- Covers the power cable's entry on top of a motor and holds the cable.
- Datum: the motor's top face, z = 0; x forward from the screw line. Seat at z = -0.2, 20 mm wide, to x = 17.
- Two M2 × 10 screws with 0.8 mm of washers at x = 0, y = ±7.6.
- Forward the frame is too thin for screws. It has an undercut slot: mouth x = 11.8 to 15.5 and 17 mm wide, lip 0.8 mm thick, 1.3 mm of height below it, reaching to x = 16.9.
- Gasket bead: top at z = 1.1, to be squeezed 0.3 mm.
- Cable: 7 mm, axis at z = 5.2, leaving forward through a rubber bush of 4.25 mm radius with a collar 10.8 mm wide and 1.5 mm thick, up to z = 9.55. Behind it a crimped flange, 10.8 × 8 × 0.5 mm, must take a 50 N pull, push and twist.
- Earth terminal inside, up to z = 2.8.
- Another outlet, fitted after the hood, starts at x = -3.5; height limit 15 mm. Hosed down. 20,000 a year.

Screws can hold only the rear, so two hooks hold the nose. They drop through the slot's mouth, and the hood slides 1.1 mm forward until its toes lie under the lip. The screws then lock it. Before it slides, its rear end stands at x = -3.9, 0.4 mm into the other outlet's place, so that outlet goes on later and must come off before the hood can.

It is moulded in glass-filled PBT, roof in the cavity, with a slide for the toes. Walls are 1.6 mm, but the roof's slopes thin to 1.0 mm at the eaves. The screw ears, the front corners that carry the hooks and the roof between the ears are 4 mm thick or more in places, so sink marks may show there. The bush tops out at 9.55 mm, under a ceiling at about 9.7 mm and a roof at 11.4 mm.

Feet round the screws stand on the seat and set the rim at z = 0.8 at the rear. At the nose the toes hold it at that height against the bead, which is squeezed by 0.3 mm. The screw ears are 5.5 mm high, so the M2 × 10 screws get about 3.5 mm of thread.

The cable's flange is wider than the arch in the front wall, so a pull lands on that wall through the bush's collar. Two ribs behind the flange take a push. They end above the earth terminal.

The part in CadQuery (millimetres):

```python
"""Power hood."""

from math import radians, tan
import cadquery as cq

EDGE = 0.3  # lead-in chamfer
LUG_H = 3
OUTLET_W, OUTLET_SCREW_Y, OUTLET_SEAL = 20, 7.6, 0.8
HOOD_FRONT = 17
HOOD_REAR = -2.8
HOOD_H, HOOD_EAVE, HOOD_ROOF_W, HOOD_FALL, HOOD_WALL, HOOD_R = 11.4, 8.7, 11, 0.7, 1.6, 0.4
EAR_H, EAR_FRONT, EAR_IN = 5.5, 2.6, 4.8
HOOD_ROOM = (EAR_FRONT + HOOD_WALL, HOOD_FRONT - HOOD_WALL)
SEAT = -0.2
HOOK_T, HOOK_FROM, HOOK_TO, TOE_L, TOE_T = 2.4, 5.6, 8.2, 1.1, 1.2  # two hooks hold the hood's nose down in a T-slot
LIP_T = 0.8
POWER_H = 5.2
BUSH_R = 4.25
ARCH_FLARE = 0.3
BUSH_COLLAR_T = 1.5
GRIP_D = 7.8
GRIP_FLANGE_T = 0.5


def slope(length, angle):
    return length * tan(radians(angle))


def drafted(sketch, z0, z1, angle):
    """The sketch at z0, drawn out to z1, narrowing by the draft angle."""
    return cq.Workplane("XY", origin=(0, 0, z0)).placeSketch(sketch).extrude(z1 - z0, taper=angle)


def rounded(long, wide, r, *places):
    return cq.Sketch().push(places).rect(long, wide).reset().vertices().fillet(r)


def gable(x, width, eave, roof, high, foot):
    """The hood across its length: walls with draft, two slopes and a flat roof."""
    top = width / 2 - slope(eave - foot, 1)
    points = [(-width / 2, foot), (width / 2, foot), (top, eave), (roof / 2, high), (-roof / 2, high), (-top, eave)]
    return cq.Workplane("YZ", origin=(x, 0, 0)).polyline(points).close().val()


def arch(x, r, foot):
    """The power bush across the lead."""
    return (
        cq.Workplane("YZ", origin=(x, 0, 0))
        .moveTo(-r - ARCH_FLARE, foot)
        .lineTo(r + ARCH_FLARE, foot)
        .lineTo(r, POWER_H)
        .threePointArc((0, POWER_H + r), (-r, POWER_H))
        .close()
    )


def tub(x0, x1, width, z0, z1):
    """A block with draft on its four sides."""
    return drafted(rounded(x1 - x0, width, 0.6, ((x0 + x1) / 2, 0)), z0, z1, 1)


TOE_TOP = SEAT - LIP_T


def hood_room():
    w, t, foot = OUTLET_W, HOOD_WALL, OUTLET_SEAL
    behind_grip = HOOD_ROOM[1] - BUSH_COLLAR_T - GRIP_FLANGE_T - 0.1
    sections = [
        gable(x, w, HOOD_EAVE - fall - t / 2, HOOD_ROOF_W - t / 2, HOOD_H - fall - t, -1)
        for x, fall in ((HOOD_FRONT, 0), (EAR_FRONT, HOOD_FALL))
    ]
    ribs = [(behind_grip - 0.65, s * (GRIP_D / 2 + 3.1)) for s in (-1, 1)]  # behind the grip's flange, above the earth lug
    roots = [(HOOD_ROOM[1] - HOOK_T + 1.6, s * (HOOK_FROM + 1.85)) for s in (-1, 1)]  # the hooks run up the front corners
    return (
        cq.Workplane(obj=cq.Solid.makeLoft(sections, True))
        .intersect(tub(*HOOD_ROOM, w - 2 * t, foot, HOOD_H + 1))
        .cut(drafted(rounded(1.3, 6, 0.4, *ribs), HOOD_H, LUG_H + 0.3, 1))
        .cut(drafted(rounded(3.4, 3.9, 0.5, *roots), HOOD_H, foot, 0.55))
        .union(tub(HOOD_REAR + t, EAR_FRONT, 2 * (EAR_IN - t), foot, EAR_H + 1))  # cored between the ears
        .union(arch(HOOD_FRONT, BUSH_R - 0.1, foot).extrude(-t - 0.3))
    )


def hook():
    """Seen from the side: a leg below the rim, and a toe with its lead-in that points forward."""
    back, front, sole = HOOD_ROOM[1] - HOOK_T, HOOD_ROOM[1], TOE_TOP - TOE_T
    points = [
        (back, OUTLET_SEAL),
        (back + 0.05, sole),
        (front + TOE_L - 0.02, sole),
        (front + TOE_L, TOE_TOP - EDGE),
        (front + TOE_L - 0.4, TOE_TOP),
        (front, TOE_TOP),
        (front, OUTLET_SEAL),
    ]
    return cq.Workplane("XZ").polyline(points).close().extrude((HOOK_TO - HOOK_FROM) / 2, both=True)


def make_power_hood():
    """z = 0 is the motor's top face, x = 0 the line of its screws. It is pressed onto its gasket and pushed forward until its toes lie under the frame's lip."""
    w, foot = OUTLET_W, OUTLET_SEAL
    sections = [
        gable(x, w + 1, HOOD_EAVE - fall - 0.3, HOOD_ROOF_W, HOOD_H - fall, foot)
        for x, fall in ((HOOD_FRONT + 0.1, 0), (EAR_FRONT, HOOD_FALL), (HOOD_REAR - 0.1, HOOD_FALL + 3))
    ]
    hood = (
        cq.Workplane(obj=cq.Solid.makeLoft(sections, True))
        .intersect(tub(HOOD_REAR, HOOD_FRONT, w, foot, HOOD_H + 1))
        .edges()
        .filter(lambda e: e.BoundingBox().zmin > foot + 1)
        .fillet(HOOD_R)
    )

    ears = [(EAR_FRONT - 4.9, s * (EAR_IN + 4.9)) for s in (-1, 1)]
    hood = hood.cut(drafted(rounded(10, 10, 2, *ears), HOOD_H, EAR_H, 1).faces("<Z").edges().fillet(0.4))

    feet = [(0, s * OUTLET_SCREW_Y) for s in (-1, 1)]
    hood = hood.union(drafted(rounded(4.7, 4.4, 0.6, *feet), foot, SEAT, 2))  # feet that limit the gasket's squeeze
    hood = hood.cut(hood_room())

    for s in (-1, 1):
        hood = hood.union(hook().translate((0, s * (HOOK_FROM + HOOK_TO) / 2, 0)))
    for s in (-1, 1):
        hood = hood.cut(cq.Solid.makeCone(1.1, 1.2, EAR_H - SEAT, cq.Vector(0, s * OUTLET_SCREW_Y, SEAT)))
    return hood


result = make_power_hood()
```
